The upper half of a lift-out rack holds at least 200 test tubes of 12 mm upright under a fixed outlet, which can serve tube centres from 35 to 170 mm from the rack's middle. Measured from the rack's underside, the lower bowl's rim is a rounded square 306 mm across, with sides bowed to a radius of 897 mm and corners of 66 mm, that ends at 80.5 mm, a sheet that carries the tubes' ends has its top at 29 mm, and four barbs, 14 mm wide, 2.4 mm high and 1 mm proud, stand with their flat undersides at 72 mm, 38 mm either side of the middle on two opposite sides. People lift the full 5.5 kg rack by this part, off three magnets that hold its underside with up to about 20 N each, and stand another rack on it; it gets wet with buffer, and 500 a year are wanted.

Drilling hundreds of holes in each of 500 parts would be slow, so the holder is moulded in polypropylene, which buffers don't harm.

Sixteen rows of sixteen at 15.9 x 15.2 mm, less the middle sixteen that the outlet can't serve, give 240 holes. Each is 12.5 mm with a 0.6 mm lead-in, and the narrowest web is 2.7 mm, or 1.5 mm at the top face.

Four hollow legs reach down to the tube sheet and carry a rack stacked on top. Each stands midway between four holes, where 9.2 mm is about the most that stays clear of the holes.

The skirt drops over the bowl's rim and has four slots, 16 mm wide, for the barbs. They catch by about 0.7 mm. Lifting the rack off its magnets puts up to (54 + 60) / 4 = 28.5 N on each, or 2.9 MPa, which polypropylene bears easily. The slots need two slides in the mould. Walls are 2.5 mm, but the legs' run from 2.2 mm at the top to 1.1 mm at the foot.

CAD program (CadQuery, mm):

```python
"""Red holder."""

import math
import cadquery as cq


def polar(radius, angle, centre=(0, 0)):
    return centre[0] + radius * math.cos(math.radians(angle)), centre[1] + radius * math.sin(math.radians(angle))


def corners(length, width, centre=(0, 0)):
    return [(centre[0] + i * length / 2, centre[1] + j * width / 2) for i in (-1, 1) for j in (-1, 1)]


def tan(angle):
    return math.tan(math.radians(angle))


RACK_HALF, RACK_BOW, RACK_CORNER, RACK_HIGH, RACK_WALL, RACK_SKIRT = 156, 900, 69, 83, 2.5, 68
BOWL_PARTING = 72
SNAP_X = 38
SNAP_WIDE = 16
SUPPORT_Z = 26
SUPPORT_THICK = 3
RED_PITCH, RED_HOLE, HOLE_LEAD = (15.9, 15.2), 12.5, 0.6
RED_LEG_D = 9.2


def grid(across, along, pitch_x, pitch_y):
    return [((i - (across - 1) / 2) * pitch_x, (j - (along - 1) / 2) * pitch_y) for j in range(along) for i in range(across)]


RED_TUBES = [p for p in grid(16, 16, *RED_PITCH) if p not in grid(4, 4, *RED_PITCH)]  # 240; none in the middle, which the outlet can't serve
RED_LEGS = corners(8 * RED_PITCH[0], 8 * RED_PITCH[1])


def rack_outline(inset):
    half, bow = RACK_HALF - inset, RACK_BOW - inset
    offset = bow - half
    corner = (math.sqrt(2 * bow ** 2 - offset ** 2) - offset) / 2
    shape = cq.Sketch()
    for a in range(0, 360, 90):
        shape = shape.arc(polar(corner * math.sqrt(2), a - 45), polar(half, a), polar(corner * math.sqrt(2), a + 45))
    return shape.assemble().vertices().fillet(RACK_CORNER - inset).reset()


SNAP_Y = RACK_HALF - RACK_BOW + math.sqrt(RACK_BOW ** 2 - SNAP_X ** 2)


def tube_holder_body(inset):
    body = (
        cq.Workplane("XY", origin=(0, 0, RACK_SKIRT))
        .placeSketch(rack_outline(inset))
        .extrude(RACK_HIGH - RACK_SKIRT - inset, taper=1.5)
    )
    if not inset:
        body = body.faces(">Z").edges().fillet(3.5)
    return body


def cones(r0, r1, z0, z1, places):
    """Upright cones, of radius r0 at z0 and r1 at z1."""
    cone = cq.Solid.makeCone(r0, r1, z1 - z0, cq.Vector(0, 0, z0), cq.Vector(0, 0, 1))
    return cq.Workplane("XY").pushPoints(places).eachpoint(lambda loc: cone.moved(loc))


# The slots in the holder's skirt that take the bowl's barbs.
snap_slots = (
    cq.Workplane("XY", origin=(0, 0, BOWL_PARTING - 0.1))
    .pushPoints(corners(2 * SNAP_X, 2 * SNAP_Y + 30 - RACK_WALL - 1))
    .box(SNAP_WIDE, 30 + RACK_WALL + 1, 2.7, centered=(True, True, False))
)

under = RACK_HIGH - RACK_WALL
low = SUPPORT_Z + SUPPORT_THICK
narrowing = (under - low) * tan(0.6)
leg_r = RED_LEG_D / 2
bore_r = leg_r - narrowing - 1.1

holder = (
    tube_holder_body(0)
    .cut(tube_holder_body(RACK_WALL))
    .union(cones(leg_r - narrowing, leg_r, low, under, RED_LEGS))
    .cut(cones(bore_r, bore_r - narrowing, low, under, RED_LEGS))
    .faces(">Z")
    .workplane(origin=(0, 0, RACK_HIGH))
    .pushPoints(RED_TUBES)
    .cskHole(RED_HOLE, RED_HOLE + 2 * HOLE_LEAD, 90)
    .cut(snap_slots)
)

result = holder
```
